Power enters a screw jack through this shaft, which drives a bevel gear at right angles, 2.5 times slower. Distances run along the shaft from the point where the two axes cross.
- Gear: 30 teeth, module 2, right-hand spiral of 30 degrees, face width 10 mm. Backlash 0.12 mm.
- The gear's own shaft has a collar reaching 18 mm from its axis.
- Two taper bearings, 20 mm bore: at 35 to 50 and 80 to 95 mm. A spacer of about 3 mm and a 1.2 mm DIN 471 circlip hold the second.
- Lip seal for a 17 mm track: at 109 to 116 mm.
- Coupling hub: 15 mm bore, from 130.5 to 150 mm, with a 5 x 5 x 25 mm key.
- Torque up to 8 N m, at 1,500 rpm, in grease.
- Life: one million lifts.
- 600 are needed each year.

A 2.5:1 ratio to 30 teeth asks for 12. At their inner end the tooth roots lie on only about 14.5 mm, less than the 20 mm bearing seat, so a separate pinion could not be bored for a 20 mm shaft. Teeth and shaft are one piece.

It is turned from 20MnCr5 and the left-hand teeth are cut on five axes. Teeth, seats and seal track are then case hardened: they get a hard surface over a tough core. Grinding and lapping with the gear follow.

The diameters step down from 20 to 17 to 15 mm, so from the coupling end the bearings pass clear over the seal track, and the seal over the keyed end. A 20 degree cone leads the seal's lip onto its track. The pinion's end stops 2.1 mm short of the collar.

At the keyway, taking only the 12 mm core, 8 N m gives 16 x 8,000 / (π x 12³) = 24 MPa. The 15 mm end is therefore set by the coupling's bore.

The model, in build123d:

```python
"""Pinion shaft."""

import math
from functools import cache
from build123d import *

TIGHT = 0.01
SPACER = 3
LIP_ANGLE, LIP_START = 20, {17: 15.8, 28: 25.3, 52: 48.3}  # the cone that leads a lip seal onto its track, and its small end for each track
PINION_BEARING, PINION_FRONT, PINION_REAR = (20, 42, 15, 12, 36), 35, 80  # two 32004, back to back
PINION_CLIP = (19, 1.2, 4, 2.6)
PINION_TRACK = 102
PINION_SEAL = (17, 42, 7)
INPUT_D, INPUT_STEP, INPUT_END, INPUT_KEY = 15, 119, 149, (5, 5, 25)  # keyed shaft 15, DIN 6885
INPUT_KEY_AT = (INPUT_STEP + INPUT_END) / 2
JACK_PAIR, BOX_PAIR = (2, 12, 30, 10), (2.5, 14, 28, 12)
PRESSURE, SPIRAL, ADDENDUM, DEDENDUM, SHIFT, BACKLASH, CROWN = 20, 30, 0.85, 1.1, 0.3, 0.12, 0.02
KEYWAY = {5: (3, 2.3), 6: (3.5, 2.8), 8: (4, 3.3), 10: (5, 3.3)}  # DIN 6885: depth in shaft and hub by key width


def chamfered(section):
    """A half section of (diameter, z) corners; a third figure is the chamfer at that corner."""
    points = []
    for before, (d, z, *size), after in zip(section[-1:] + section, section, section[1:] + section):
        for other in (before, after) if size else ():
            way = Vector((other[0] - d) / 2, other[1] - z).normalized() * size[0]
            points.append((d + 2 * way.X, z + way.Y))
        points += [] if size else [(d, z)]
    return points


def turned(section):
    with BuildPart() as body:
        with BuildSketch(Plane.XZ):
            Polygon(*[(d / 2, z) for d, z in chamfered(section)], align=None)
        revolve(axis=Axis.Z)
    return body.part


def groove(d, other_d, start, width):
    return turned([(d, start), (other_d, start), (other_d, start + width), (d, start + width)])


def lip_cone(track, z, way):
    """The two corners of a seal's lead-in: its small end at z, and the track's edge that way from it."""
    start = LIP_START[track]
    return [(start, z), (track, z + way * (track - start) / 2 / math.tan(math.radians(LIP_ANGLE)))]


def clip_groove(bearing, rear, clip):
    """Start, width and floor of the groove behind the rear bearing's spacer; the circlip lies on its rear flank."""
    return rear + bearing[2] + SPACER - 0.1, clip[1] + 0.1, clip[0]


def key_seat(d, key, z):
    """The floor of a shaft's keyway on its +X side; a key's length runs along the shaft."""
    return Plane((d / 2 - KEYWAY[key[0]][0], 0, z), x_dir=(0, 0, 1), z_dir=(1, 0, 0))


def shaft_keyway(d, key, z):
    with BuildPart() as slot:
        with BuildSketch(key_seat(d, key, z)):
            SlotOverall(key[2], key[0])
        extrude(amount=key[1])
    return slot.part


class Bevel:
    """One wheel of a spiral bevel pair: apex at the origin, axis Z. The pinion is left-handed with a gap on +X, the gear has a tooth there."""

    def __init__(self, pair, pinion):
        self.module, small, large, width = pair
        self.teeth, self.sign = (small, 1) if pinion else (large, -1)
        self.cone = math.atan2(self.teeth, small + large - self.teeth)
        self.heel = self.module * math.hypot(small, large) / 2
        self.toe, self.crown = self.heel - width, CROWN * pinion
        self.tip, self.root = self.module * (ADDENDUM + self.sign * SHIFT), self.module * (self.sign * SHIFT - DEDENDUM)

    def at(self, distance, height):
        """Diameter and z at a cone distance, and at a height over the pitch cone that is measured at the heel."""
        h = height * distance / self.heel
        return 2 * (distance * math.sin(self.cone) + h * math.cos(self.cone)), distance * math.cos(self.cone) - h * math.sin(self.cone)

    def half_gap(self, height):
        """Half the angle of a gap between spherical involutes."""
        pressure = math.atan(math.tan(math.radians(PRESSURE)) / math.cos(math.radians(SPIRAL)))
        base = math.asin(math.sin(self.cone) * math.cos(pressure))
        involute = lambda a: math.acos(math.cos(a) / math.cos(base)) / math.sin(base) - math.acos(math.tan(base) / math.tan(a))
        at_pitch = (math.pi / 2 - 2 * self.sign * SHIFT * math.tan(pressure) + BACKLASH / 2 / self.module) / self.teeth
        return at_pitch + involute(max(base, self.cone + math.atan(height / self.heel))) - involute(self.cone)

    def twist(self, distance):
        """How far the spiral has turned a gap at that distance from the apex."""
        return -self.sign * math.tan(math.radians(SPIRAL)) * math.log(distance / self.heel) / math.sin(self.cone)

    def gap_section(self, distance):
        plane = Plane((distance * math.sin(self.cone), 0, distance * math.cos(self.cone)), x_dir=(0, 1, 0), z_dir=(math.sin(self.cone), 0, math.cos(self.cone)))
        eased = self.crown * ((2 * distance - self.toe - self.heel) / (self.heel - self.toe)) ** 2 / plane.origin.X  # the flanks fall away toward toe and heel

        def point(height, side):
            (d, z), spot = self.at(distance, height), plane.origin
            for _ in range(3):  # tips and roots lie further from the apex than the pitch cone, and so further along the spiral
                turn = side * (self.half_gap(height) + eased) + self.twist(spot.length) - self.twist(distance)
                ray = Vector(d / 2 * math.cos(turn), d / 2 * math.sin(turn), z)
                spot = ray * (distance / ray.dot(plane.z_dir))
            return spot

        low, high = self.root + 0.22 * self.module, self.tip + 0.1 * self.module
        left, right = ([point(low + (high - low) * k / 4, side) for k in range(5)] for side in (-1, 1))
        edges = [Edge.make_spline(left), Edge.make_three_point_arc(left[-1], point(high + 0.3, 0), right[-1]), Edge.make_spline(right[::-1]), Edge.make_three_point_arc(right[0], point(self.root, 0), left[0])]
        return Wire(edges).rotate(Axis.Z, math.degrees(self.twist(distance)) + (180 / self.teeth if self.sign < 0 else 0))

    def gaps(self):
        start, end = self.toe - 2.5, self.heel * 1.15
        gap = Solid.make_loft([self.gap_section(start + (end - start) * k / 4) for k in range(5)])
        return [gap.rotate(Axis.Z, 360 * k / self.teeth) for k in range(self.teeth)]

    def head(self, back):
        """The half section of a pinion's head, from the axis to its shoulder."""
        pitch = self.at(self.heel, 0)
        return [(0, self.at(self.toe, self.tip)[1]), self.at(self.toe, self.tip), self.at(self.heel, self.tip), pitch, (pitch[0], back)]

    def blank(self, bore, front, hub, back):
        """The half section of a gear with a dished front and a hub behind."""
        toe, rim = self.at(self.toe, self.tip), self.at(self.heel, -3.5 * self.module)
        dish = toe[0] - 2 * (front - toe[1]) / math.tan(self.cone)
        return [(bore, front, 0.5), (dish, front), toe, self.at(self.heel, self.tip), rim, (hub, rim[1]), (hub, back, 0.5), (bore, back, 0.5)]


JACK_PINION, JACK_GEAR, BOX_PINION, BOX_GEAR = (Bevel(pair, pinion) for pair in (JACK_PAIR, BOX_PAIR) for pinion in (True, False))
PINION_TRACK_END = lip_cone(PINION_SEAL[0], INPUT_STEP, -1)[::-1] + [(INPUT_D - TIGHT, INPUT_STEP)]
PINION_SHAFT = JACK_PINION.head(PINION_FRONT) + [
    (PINION_BEARING[0] + TIGHT, PINION_FRONT), (PINION_BEARING[0] + TIGHT, PINION_TRACK, 0.5), (PINION_SEAL[0], PINION_TRACK), *PINION_TRACK_END, (INPUT_D - TIGHT, INPUT_END, 0.7), (0, INPUT_END)]
PINION_GROOVE = clip_groove(PINION_BEARING, PINION_REAR, PINION_CLIP)


def shaft_groove(start, width, floor):
    return groove(floor, floor + 4, start, width)


@cache
def make_pinion_shaft():
    with BuildPart() as shaft:
        add(turned(PINION_SHAFT))
        add(shaft_groove(*PINION_GROOVE), mode=Mode.SUBTRACT)
        add(shaft_keyway(INPUT_D, INPUT_KEY, INPUT_KEY_AT), mode=Mode.SUBTRACT)
        add(JACK_PINION.gaps(), mode=Mode.SUBTRACT)
    return shaft.part


result = make_pinion_shaft()
```
